Design the visible top plate of a chair's battery. It ties the battery's threads together where a holding bracket pulls on them, and dresses the plain case.

Measure from the middle of the case's rear top edge, x forward. The top is flat, 340 long and 90 wide, with its rear corners rounded to a 16 mm radius. M5 threads lie at (13, ±24) and (320, ±24). The bracket's two M5 screws pass through the plate at (73, 0) and (97, 0) into threads of their own in the case, and pull with up to 30 N.

Keep clear the air slits, between x = 25 and 49 and out to 26 mm either side, and a 14 mm push button at (37, 0) that a finger must reach. It is used indoors, and ten are needed each year.

Since the case is flat, the plate can be flat too: 3 mm 5052-H32, laser-cut in one pass, with no bends. Its edges are then deburred, since a finger reaches into the opening.

It measures 332 × 84 mm. That sets it 3 mm in from the case's long sides, so a slightly misplaced plate doesn't overhang. The rear corners have an 18 mm radius and the front ones 6.

One opening, from x = 21 to 55 and 60 mm wide, clears both the slits and the button and leaves room for a finger. About 5 mm of metal remains between the rear screw holes and that opening.

The bracket's screws sit on a central rib 28 mm wide, between two long slots. Its 30 N is small for this section, and the four corner screws share it with the bracket's own two. All six holes are 5.5 mm for M5. A field of 24 holes, 4 mm each, decorates the front half.

The model, in CadQuery:

```python
"""Dock plate. The case's rear edge is at x = -415 here, so add 415 for the brief's x; the plate's underside is z = 0."""

import cadquery as cq

BATTERY_X = (-415, -75)
BATTERY_W = 90
DOCK_T, DOCK_SCREWS = 3, [(x, s * 24) for x in (-402, -95) for s in (-1, 1)]
STRAP_SCREW_X = (-342, -318)
BOTH = (-1, 1)


def box_plate(x0, x1, y0, y1):
    return (
        cq.Workplane("XY")
        .moveTo((x0 + x1) / 2, (y0 + y1) / 2)
        .rect(abs(x1 - x0), abs(y1 - y0))
        .extrude(DOCK_T)
    )


def battery_plate(end, half, radius):
    return (
        box_plate(BATTERY_X[0], end, -half, half)
        .edges("|Z and <X").fillet(radius)
        .edges("|Z and >X").fillet(6)
    )


plate = battery_plate(BATTERY_X[1] - 8, BATTERY_W / 2 - 3, 18)
plate = plate.cut(box_plate(-394, -360, -30, 30).edges("|Z").fillet(8))
for s in BOTH:
    plate = plate.cut(box_plate(-354, -262, s * 14, s * 32).edges("|Z").fillet(4))

result = (
    plate
    .pushPoints(DOCK_SCREWS + [(x, 0) for x in STRAP_SCREW_X])
    .circle(5.5 / 2)
    .cutBlind(DOCK_T)
    .center(-150, 0)
    .rarray(8, 12, 8, 3)
    .circle(2)
    .cutBlind(DOCK_T)
)
```
